- A round range sensor stands upright beside a robot's gripper housing. One of these parts holds it at each end.
- Datum: the sensor's axis.
- Sensor body: 17 mm in diameter and 30 long, 16 g. At each end a stub of 9.9 mm diameter projects 6 mm.
- The lead leaves along the axis at the lower end.
- The housing's flat wall lies 9 mm from the axis.
- Each part has one M3 thread in that wall, 12 mm to the rear of the axis, level with the middle of the stub.
- Load: knocks against obstacles. Outdoors, wet.
- Ten a year.

The clip is a small block of 6061, milled from bar, with one hole for the sensor and one for the screw.

It is 6 mm thick, as long as the stub, so the two clips trap the 30 mm body between them. The 10 mm hole goes right through, which gives the stub 0.1 mm of play and lets the lead out at the lower end. A round stub left loose in it would turn, and a knock would swing the sensor off its aim. So both stubs are roughened, degreased and bonded into their holes with epoxy, which fills the gap of 0.05 mm all round. The clips are screwed to the wall and the sensor is aimed before the epoxy sets. Each bond has π × 9.9 × 6 = 187 mm². At a cautious 5 N/mm² for wet use it holds 4.6 N m, and the two together resist about 1 kN along the rim of the 17 mm body. A sensor is replaced together with its clips.

The block reaches from the wall, 9 mm on one side of the axis, to 7 mm on the other. That leaves at least 2 mm of metal round the hole, and holds the body 0.5 mm off the wall.

A single 3.4 mm cross hole, 12 mm behind the axis, takes the M3 screw through the full 16 mm depth. Between it and the sensor's hole 5.3 mm remains. The flat foot on the wall stops the clip from tipping.

CAD program (CadQuery, mm):

```python
"""Sensor clip. One at each end of the red sensor. Origin on the sensor's axis."""

import cadquery as cq

CLEAR = {3: 3.4, 4: 4.5, 5: 5.5, 6: 6.6, 8: 9}
HAND_X = 55
SENSOR_AT = (-64, -151)
CLIP_T = 6
CLIP_BOLT_Y = -139

wall, y = -HAND_X - SENSOR_AT[0], CLIP_BOLT_Y - SENSOR_AT[1]
clip = (
    cq.Workplane("XY")
    .box(wall + 7, y + 4 + 7.5, CLIP_T)
    .translate(((wall - 7) / 2, (y + 4 - 7.5) / 2, 0))
    .edges("|Z")
    .fillet(2)
)
# the sensor's stub is bonded in with epoxy, so that it can't turn
clip = clip.faces(">Z").workplane(origin=(0, 0, 0)).hole(10)
clip = clip.faces("<X").workplane(origin=(0, y, 0)).hole(CLEAR[3])

result = clip
```
